Design the keyed spur gear for the wrist's gear train. Each robot has three, so 1,200 a year.

It meshes with an idler at 1:1 on a centre distance of 76 mm. The idler has module 2, a 20° pressure angle and 11 mm wide teeth that are thinned by 0.09 mm. Take the end face of the bearing or spacer beside the gear as datum: the idler's teeth lie from 3 to 14 mm from it. On one shaft a shoulder stands at 14 mm, so the gear must fill that space exactly. The smallest ring it butts against is 18 mm across.

The shaft measures 15.01 mm and has a 5 × 5 × 12 key, sunk 3 mm. Peak torque is 9 N m in both directions, at up to 3,300 rpm in oil. Wear would show as lost motion at the weld. We can't grind teeth, and heat treatment may add 0.05 mm to each gear. Keep at least 0.08 mm of backlash.

A 1:1 ratio at 76 mm with module 2 means 38 teeth. At 9 N m the tooth force is 9 / 0.038 = 237 N, which bends the root with 237 / (11 × 2 × 0.38) = 28 MPa. Strength is ample, so wear decides the material.

I hob the teeth in tempered 42CrMo4, harden their skin by induction and superfinish them. Induction heats only the skin, which suits teeth that can't be ground afterwards. They are thinned by 0.09 mm, so the mesh starts with 0.18 mm of backlash and keeps 0.08 mm if both gears grow by 0.05 mm.

The teeth are 11 mm wide, like the idler's. A 3 mm hub, 19 mm across and chamfered to 18 at its end, makes up the 14 mm and keeps the teeth off the bearing.

The bore is ground to 14.97 mm for a press fit. The keyway runs right through and breaks out of the thin hub, which only has to space the gear.

The model, in CadQuery:

```python
"""Drive gear. The teeth begin at z = 0; the hub's end, which lies on the brief's datum, is at z = -3."""

import math
import cadquery as cq


def polar(radius, angle):
    return radius * math.cos(angle), radius * math.sin(angle)


LEAD_IN = 0.5
PRESS = 0.03

SPUR_MODULE, SPUR_TEETH, SPUR_WIDE, SPUR_HUB = 2, 38, 11, 3
SPUR_PITCH = SPUR_MODULE * SPUR_TEETH
HARDENING_SCATTER = 0.05
SPUR_BACKLASH = round(0.02 * SPUR_MODULE + HARDENING_SCATTER, 2)
PRESSURE_ANGLE = 20


def gap_angle(radius, module, teeth, backlash, pressure=PRESSURE_ANGLE):
    """Half the angle of the gap between two involute teeth, in radians."""
    pressure = math.radians(pressure)
    base = module * teeth / 2 * math.cos(pressure)
    involute = lambda angle: math.tan(angle) - angle
    return (math.pi / 2 + backlash / module) / teeth - involute(pressure) + involute(math.acos(min(base / radius, 1)))


def spur_gap():
    pitch = SPUR_PITCH / 2
    radii = [pitch - 1.25 * SPUR_MODULE, pitch - 0.8 * SPUR_MODULE, pitch, pitch + 1.1 * SPUR_MODULE]
    left, right = ([polar(r, way * gap_angle(r, SPUR_MODULE, SPUR_TEETH, SPUR_BACKLASH)) for r in radii] for way in (1, -1))
    return (
        cq.Workplane("XY")
        .moveTo(*left[1])
        .lineTo(*left[0])
        .lineTo(*right[0])
        .lineTo(*right[1])
        .threePointArc(right[2], right[3])
        .lineTo(*left[3])
        .threePointArc(left[2], left[1])
        .close()
        .extrude(SPUR_WIDE)
    )


bore = 15
hub = 19
key_wide, key_high, key_depth = 5, 5, 3
keyway_top = bore / 2 + key_high - key_depth + 0.3

tip_radius = SPUR_PITCH / 2 + SPUR_MODULE
hub_radius = hub / 2
bore_radius = (bore - PRESS) / 2

# Half section of the blank, with its lead-in chamfers
gear = (
    cq.Workplane("XZ")
    .polyline([
        (hub_radius - LEAD_IN, -SPUR_HUB),
        (hub_radius, -SPUR_HUB + LEAD_IN),
        (hub_radius, 0),
        (tip_radius - LEAD_IN, 0),
        (tip_radius, LEAD_IN),
        (tip_radius, SPUR_WIDE - LEAD_IN),
        (tip_radius - LEAD_IN, SPUR_WIDE),
        (bore_radius + LEAD_IN, SPUR_WIDE),
        (bore_radius, SPUR_WIDE - LEAD_IN),
        (bore_radius, -SPUR_HUB + LEAD_IN),
        (bore_radius + LEAD_IN, -SPUR_HUB),
    ])
    .close()
    .revolve(360, (0, 0, 0), (0, 1, 0))
)

# Gaps between the teeth
gap = spur_gap().val()
gaps = (
    cq.Workplane("XY")
    .polarArray(0, 180 / SPUR_TEETH, 360, SPUR_TEETH)
    .eachpoint(lambda loc: gap.moved(loc))
)
gear = gear.cut(gaps)

# Keyway
keyway = (
    cq.Workplane("XY", origin=(0, 0, -SPUR_HUB))
    .box(keyway_top, key_wide, SPUR_HUB + SPUR_WIDE, centered=(False, True, False))
)

result = gear.cut(keyway)
```
